Three jaws of a gripper slide radially in this head, at 90, 210 and 330 degrees, 20.1 mm each, in coolant and chips. Heights are from its underside, which sits on a 100 mm body with three M6 screws on an 84 mm circle at 50, 170 and 290 degrees and two 4 mm dowels, 10 mm proud, on an 80 mm circle at 72 and 312 degrees; each slider is 27.5 mm long and 14.5 mm wide from 12.05 to 20.45 mm, with a 6.5 mm rib up through the top, and carries below it a rack that reaches 17 mm to one side and up to 9.1 mm, joined by a 5.6 mm tongue. The rack's top, from 5.9 mm, is a bridge: its outer end is 46.5 mm from the axis when the jaw is open, and its inner edge is hollowed to a radius of 7.4 mm about the axis when the jaw is closed. A pinion on the axis, 20.8 mm across and up to 4.6 mm, drives the racks. A bush for an 8 mm shaft end must be held on the axis from 5.6 mm up, a plate is screwed on top with three M4 on a 56 mm circle midway between the jaws, each jaw is pressed with 204 N at 64 mm while its rack pulls with 375 N at 1 mm (both threefold if it alone is blocked), and 600 heads are needed a year.

The head is guide, gear cover and end stop in one piece. I turn it from 7075-T6, mill it, and hard-anodise it 25 µm thick, so that steel sliders can run straight in it.

Each T-slot is 14.6 x 8.5 mm with a 6.8 mm neck, which leaves 0.1 mm of play, and is open at the rim for cutter and slider. The tilting load of about 850 N presses on lips 3.5 mm thick. Over half a slider's length that bends them to about 30 MPa on average. With one jaw blocked it is 90 MPa, and about twice that at the slider's ends, still below the 240 MPa at which 6061-T6 yields. The floor beside the groove takes the same load, but is only 2.6 mm thick over the chamber: about 60 MPa on average, 180 MPa with one jaw blocked and about 350 MPa at the slider's ends, where 6061-T6 would yield. So the head is of 7075-T6, which yields above 400 MPa in bar of this size. It costs more than 6061, and coolant attacks it sooner wherever the hard layer is worn through.

The chamber below follows the racks' sweep. Its straight wall stands 0.1 mm behind each rack and backs it against the gear's thrust. A 6 mm groove in each slot's floor lets the tongue through and drains the slot.

A hub of 14.8 mm hangs from the chamber's roof. It holds the bush and stops the closing jaws; the chamber's outer wall stops the opening ones. Three flats on the crown leave a ledge 10 mm high for the M6 heads.

The part in build123d (millimetres):

```python
"""Guide housing. Its underside is z = 0; the constants named _Z count from the gripper's foot, 88 mm below it."""

from math import cos, radians, sin, tan
from build123d import *

SEAM_Z = 88
LEDGE_Z = 98
CROWN_Z = 112
JAW_ANGLES = (90, 210, 330)
TRAVEL = 20
OVERTRAVEL = 0.1  # the smallest marked size is gripped before the stop
STROKE = TRAVEL + OVERTRAVEL
HEAD_D = 100
EDGE = 0.3
PIN_D = 4  # ISO 2338
PIN_L = 16  # the dowels guide the head before its racks reach the pinion
PIN_DEPTH = 6
PIN_SLIP = 0.03  # dowel holes over size
HOUSING_PIN_R = 40
HOUSING_PIN_ANGLES = (72, 312)
FLAT_R = 36
FLAT_TURN = 65  # from a slot to the next flat
CORNER_R = 10
CROWN_EDGE_R = 2
CROWN_FOOT_R = 1.5
LEDGE_CHAMFER = 2
HOUSING_SCREW_R = 42
HOUSING_SCREW_TURN = -40  # from a slot
HOUSING_SCALLOP_R = 8
HOUSING_SCALLOP_SHIFT = 1.2  # outward from the screw
SLOT_W = 14.6
SLOT_Z = (100, 108.5)
NECK_W = 6.8
GROOVE_W = 6
GROOVE_Z = 97
CHAMBER_Z = 97.4  # roof of the rack chamber; the slot's floor above it is thin, and needs 7075-T6
CHAMBER_R = 3.2
CHAMBER_GAP = 0.5
BACKING_GAP = 0.1  # the chamber's wall backs each rack
BACKING_END = 41  # that wall stays straight past the bridge's corner at the open stop
HUB_R = 7.4  # holds the bush, and stops the closing racks
HUB_Z = 93.6
STEADY = (8.1, 11, 6)  # a bush takes the shaft's end when one jaw meets the part first: bore, seat, length
PLATE_SCREW_R = 28
PLATE_TURN = 60  # from a slot
MODULE = 0.8
TEETH = 24
PITCH_R = MODULE * TEETH / 2
RACK_BACK = 17
BRIDGE_END = (46.5, 7)  # the open stop: place, and how far it reaches toward the teeth
BRIDGE_R = 4
TONGUE_X = 36.5  # a ground tongue in a pocket of the slider sets the rack's angle, and a dowel its place
RACK_SCREW_PITCH = 10.6
RACK_SCREW_X = (TONGUE_X - RACK_SCREW_PITCH / 2, TONGUE_X + RACK_SCREW_PITCH / 2)
THREADS = {2: (0.4, 2.2), 2.5: (0.45, 2.7), 3: (0.5, 3.4), 4: (0.7, 4.5), 5: (0.8, 5.5), 6: (1, 6.6)}
PLATE_TAP = (4, 8.6)
ON_BASE = (Align.CENTER, Align.CENTER, Align.MIN)


def polar(r, angle):
    return r * cos(radians(angle)), r * sin(radians(angle))


def around(r, angles, turn=0):
    return [polar(r, a + turn) for a in angles]


def level(z):
    return Plane.XY.offset(z)


def spots(points, z, down=False):
    """Places on a face at height z; down if that face looks down."""
    return Locations(*[Location((x, y, z), (180 * down, 0, 0)) for x, y in points])


def turned(points):
    """A solid of revolution about Z from (radius, z) corners."""
    with BuildPart() as part:
        with BuildSketch(Plane.XZ):
            with BuildLine():
                Polyline(*points, close=True)
            make_face()
        revolve(axis=Axis.Z)
    return part.part


def drill_depth(tap):
    d, depth = tap
    return depth + 1.5 * THREADS[d][0] + 0.1


def drill_point(d):
    return d / 2 * tan(radians(20))


def tapped(tap):
    """A blind tapped hole below z = 0, with the tap drill's hole beyond the thread."""
    d, depth = tap
    core, end = d - THREADS[d][0], drill_depth(tap)
    return turned([(0, 0), (d / 2, 0), (d / 2, -depth), (core / 2, -depth), (core / 2, -end), (0, -end - drill_point(core))])


def reamed(d, depth):
    """A blind dowel hole below z = 0, with a lead-in and the drill's hole beyond the reamer's."""
    core, end = d - 0.2, depth + 0.6
    return turned([(0, 0), (d / 2 + EDGE, 0), (d / 2, -EDGE), (d / 2, -depth), (core / 2, -depth), (core / 2, -end), (0, -end - drill_point(core))])


def crown_plan():
    """The raised top of the guide housing: the rim's circle less three flats."""
    with BuildSketch() as plan:
        Circle(HEAD_D / 2 + 0.05)
        with PolarLocations(FLAT_R, 3, JAW_ANGLES[0] + FLAT_TURN):
            Rectangle(HEAD_D, HEAD_D, align=(Align.MIN, Align.CENTER), mode=Mode.SUBTRACT)
        fillet([v for v in plan.vertices() if abs(v.Y) > 0.001], CORNER_R)
    return plan.sketch


def chamber_arm():
    """The room that one rack sweeps under its slot; the next arm takes its tail."""
    back, side, (end, reach) = RACK_BACK + BACKING_GAP, BRIDGE_R + CHAMBER_GAP, BRIDGE_END
    with BuildSketch() as arm:
        Polygon((-PITCH_R, -side), (end, -side), (end, reach + 2 * CHAMBER_GAP), (BACKING_END, back), (-PITCH_R, back), align=None)
        fillet([v for v in arm.vertices() if v.X > 0], CHAMBER_R)
    return arm.sketch


def chamber_plan():
    with BuildSketch() as plan:
        with PolarLocations(0, 3, JAW_ANGLES[0]):
            add(chamber_arm())
    return plan.sketch


GROOVE_END = RACK_SCREW_X[0] - STROKE - 0.3  # the centre of its round end


def scallop_centre(jaw):
    return tuple(Vector(polar(HOUSING_SCREW_R, jaw + HOUSING_SCREW_TURN)) + Vector(polar(HOUSING_SCALLOP_SHIFT, jaw + FLAT_TURN - 120)))[:2]


rim, ledge, top = HEAD_D / 2, LEDGE_Z - SEAM_Z, CROWN_Z - SEAM_Z
with BuildPart() as ledge_chamfer:
    add(turned([(rim - LEDGE_CHAMFER - 1, ledge + 1), (rim + 1, ledge - LEDGE_CHAMFER - 1), (rim + 1, ledge + 1)]))
    with BuildSketch(Plane.XZ):
        toe = FLAT_R + CROWN_FOOT_R
        Polygon((toe - 0.5, ledge + 0.5), (toe + 4, ledge - 4), (HEAD_D, ledge - 4), (HEAD_D, ledge + 0.5), align=None)
    extrude(amount=rim, both=True, mode=Mode.INTERSECT)
with BuildPart() as slot:
    with BuildSketch(Plane.YZ):
        for width, low, high in ((SLOT_W, *SLOT_Z), (NECK_W, SLOT_Z[1], CROWN_Z + 1)):
            with Locations((0, low - SEAM_Z)):
                Rectangle(width, high - low, align=(Align.CENTER, Align.MIN))
    extrude(amount=rim + 1)
    with BuildSketch(level(GROOVE_Z - SEAM_Z)):
        with Locations(((GROOVE_END + rim + 1) / 2, 0)):
            SlotCenterToCenter(rim + 1 - GROOVE_END, GROOVE_W)
    extrude(amount=SLOT_Z[0] - GROOVE_Z)
with BuildPart() as housing:
    Cylinder(rim + 5, ledge, align=ON_BASE)
    extrude(crown_plan(), amount=top)
    fillet(housing.edges().group_by(Axis.Z)[-1], CROWN_EDGE_R)
    fillet([e for e in housing.edges().filter_by_position(Axis.Z, ledge - 0.01, ledge + 0.01).filter_by(Plane.XY) if e.length < HEAD_D], CROWN_FOOT_R)
    add(turned([(0, 0), (rim - 0.2, 0), (rim, 0.2), (rim, top), (0, top)]), mode=Mode.INTERSECT)
    with PolarLocations(0, 3, JAW_ANGLES[0] + FLAT_TURN):
        add(ledge_chamfer.part, mode=Mode.SUBTRACT)
    with spots([scallop_centre(a) for a in JAW_ANGLES], ledge):
        Cylinder(HOUSING_SCALLOP_R, top, align=ON_BASE, mode=Mode.SUBTRACT)
    with spots(around(HOUSING_SCREW_R, JAW_ANGLES, HOUSING_SCREW_TURN), ledge):
        Hole(THREADS[6][1] / 2, ledge)
    extrude(chamber_plan(), amount=CHAMBER_Z - SEAM_Z, mode=Mode.SUBTRACT)
    with spots([(0, 0)], HUB_Z - SEAM_Z):
        Cylinder(HUB_R, CHAMBER_Z - HUB_Z, align=ON_BASE)
    with PolarLocations(0, 3, JAW_ANGLES[0]):
        add(slot.part, mode=Mode.SUBTRACT)
    with spots([(0, 0)], HUB_Z - SEAM_Z, down=True):
        CounterSinkHole(STEADY[1] / 2, STEADY[1] / 2 + EDGE, SLOT_Z[0] - HUB_Z, 90)
    with spots(around(PLATE_SCREW_R, JAW_ANGLES, PLATE_TURN), top):
        add(tapped(PLATE_TAP), mode=Mode.SUBTRACT)
    with spots(around(HOUSING_PIN_R, HOUSING_PIN_ANGLES), 0, down=True):
        add(reamed(PIN_D + PIN_SLIP, PIN_L - PIN_DEPTH + 0.5), mode=Mode.SUBTRACT)

result = housing.part
```
